Please design the piece that shows the charging and running lamps on top of a robot vacuum's start button. It travels with the button.

All heights are above the circuit board that carries the lamps, with the button up. The button has a straight 2.3 mm hole for it, from the end of a 4.4 mm sleeve at 9.5 mm up to the button's surface at 13.4 mm. A 0.3 mm lead-in widens its lower mouth to 2.9 mm. The lamps lie on the board under the hole. The button goes down 1.3 mm, and even then nothing may come within 1 mm of the board. The dot should look flush and must not catch a finger. It is fitted from below and may not be pushed out upward or fall out. Use is indoors, 200,000 a year.

Light has to cross about 13 mm from board to surface, so this is a solid rod, moulded in polycarbonate.

The upper part is 2.2 mm across, a location fit in the 2.3 mm hole, and ends flush at 13.4 mm with a 0.2 mm chamfer. Below the sleeve the rod widens to 3.2 mm. That shoulder stops it at the right height, cannot pass upward, and gathers more light from the lamps. The lead-in leaves it a ring only 0.15 mm wide to stop against, 0.1 mm on one side if the rod sits off centre, so the shoulder's edge must be sharp and free of flash. A drop of adhesive keeps it from falling out.

The foot ends 2.7 mm above the board, which leaves 1.4 mm with the button fully down. The thick part tapers from 3.2 to 3.0 mm toward the foot so that it leaves the mould. The parting line and gate are at the shoulder, hidden under the button.

CAD program (build123d, mm):

```python
"""Light pipe, about its own axis. Heights count from the floor under the robot; the top of the circuit board is at 46.5."""

from build123d import *

BUTTON_TOP = 60
BUTTON_TRAVEL = 1.3  # how far the button goes down
LIGHT_D = 2.2
LIGHT_SEAT = 56
BOARD_TOP = 46.5


def section(points, plane=Plane.XZ):
    """A polygon to revolve or extrude; a third number rounds that corner."""
    with BuildSketch(plane) as profile:
        Polygon(*[p[:2] for p in points], align=None)
        for u, v, radius in (p for p in points if len(p) > 2):
            fillet(profile.vertices().sort_by_distance((u, v, 0))[0], radius)
    return profile.sketch


tip, foot = BUTTON_TOP - 0.1, BOARD_TOP + BUTTON_TRAVEL + 1.4
with BuildPart() as pipe:
    revolve(section([(0, foot), (1.5, foot), (1.6, LIGHT_SEAT), (LIGHT_D / 2, LIGHT_SEAT), (LIGHT_D / 2, tip - 0.2), (LIGHT_D / 2 - 0.2, tip), (0, tip)]), Axis.Z)

result = pipe.part
```
